- Job: close the slanted opening of a painting robot's turret over two motors, and come off for service. 300 a year.
- Datum: the crossing of the vertical first axis (z) and the level second axis (y). The seam plane passes through z = 45 and falls at 45° toward +y.
- In that plane, with v down the slope from z = 45, the turret's outline is 416 mm wide and runs from v = −215 to 292. Its skin has R150 corners, and a flat rim stands outside it, 12 mm wide at the sides and 16 to 17 mm at the ends.
- M5 threads at (x, v): (0, −223), (±198.5, −103), (±212, 97), (±139, 266).
- Foam inside the screws must be pressed flat.
- Inside: a 130 mm motor along y at x = 90, z = 90, ending at y = 102; an upright one at x = −90, y = 90, ending at z = 45.
- Purge air under 0.05 bar, solvent mist, knocks.

The cover must bridge a large opening, clear a motor that rises well above the seam, and press foam evenly. A deep double-curved shell at 300 a year suits sand casting, and A356 keeps it liftable by hand.

- The skin carries on the turret's R150 corners. The shell opens toward the seam, so its main core is simple.
- The wall is 7 mm, thick enough to cast over this area and to take knocks.
- A band 12 mm high, as wide as the turret's rim, runs round the seam. It stiffens the edge between screws and carries the seven 5.5 mm holes.
- Each hole has a 10 mm spot face, 1.5 mm deep, because the cast band is not flat enough for a screw head.
- Two lugs at x = ±80 by the top screw give a lever somewhere to push when the foam sticks.

Only the seam, holes and spot faces are machined.

The part in CadQuery (millimetres):

```python
"""Turret dome, laid on its seam: the origin is the seam's point on the first axis, 45 mm above the datum; y runs down the slope, as v does, and z stands square to the seam, outward."""

import math
import cadquery as cq


def both_sides(points):
    """The points, then their mirror images about x = 0 in reverse, so that an outline closes."""
    return [*points, *((-x, y) for x, y in reversed(points) if x)]


CLEAR = {3: 3.4, 4: 4.5, 5: 5.5, 6: 6.6, 8: 9, 10: 11, 12: 13.5}
TURRET_SIDE, TURRET_FAR, TURRET_LOW, TURRET_TOP, TURRET_WAIST = -200, 215, -202, 197, -40
TURRET_HALF = 208
TURRET_ROUND = 150
DOME_WALL = 7
SEAM_HEIGHT = 45
BAND = 12
BAND_HIGH = 12
DOME_HOLES = both_sides([(0, -223), (198.5, -103), (212, 97), (139, 266)])
DOME_SPOT = (10, 1.5)  # spot face under each screw's head


def turret_body(grow):
    """The rounded body that turret and dome share, grown or shrunk, in the seam's frame; it runs past the side face and the foot."""
    lean, far, near_end = math.tan(math.radians(1.5)), TURRET_FAR + grow, TURRET_SIDE - 60
    plan = both_sides([(TURRET_HALF + grow - lean * y, y) for y in (near_end, far)])
    return (
        cq.Workplane("XY", origin=(0, 0, TURRET_WAIST))
        .polyline(plan)
        .close()
        .extrude(TURRET_TOP + grow - TURRET_WAIST)
        .edges("not (<Y or <Z)")
        .fillet(TURRET_ROUND + grow)
        .faces("<Z")
        .wires()
        .toPending()
        .extrude(-(TURRET_WAIST - TURRET_LOW + 30), taper=4)
        .translate((0, 0, -SEAM_HEIGHT))
        .rotate((0, 0, 0), (1, 0, 0), 45)
    )


def seam_outline(grow=0):
    seam = cq.Face.makePlane(2000, 2000)
    return seam.intersect(turret_body(grow).val()).Faces()[0].outerWire()


above_seam = cq.Workplane("XY").box(2000, 2000, 1000, centered=(True, True, False))
band = cq.Solid.makeLoft(
    [seam_outline(BAND), seam_outline(BAND - 0.3).moved(cq.Location((0, 0, BAND_HIGH)))],
    True,
)

# prying lugs
lugs = (
    cq.Workplane("XY")
    .pushPoints([(x, DOME_HOLES[0][1] - 2) for x in (-80, 80)])
    .circle(22 / 2)
    .extrude(BAND_HIGH + 2, taper=5)
)

result = (
    turret_body(0)
    .intersect(above_seam)
    .union(cq.Workplane(obj=band))
    .union(lugs)
    .cut(turret_body(-DOME_WALL))
    .copyWorkplane(cq.Workplane("XY", origin=(0, 0, BAND_HIGH)))
    .pushPoints(DOME_HOLES)
    .cboreHole(CLEAR[5], *DOME_SPOT, depth=BAND_HIGH)
)
```
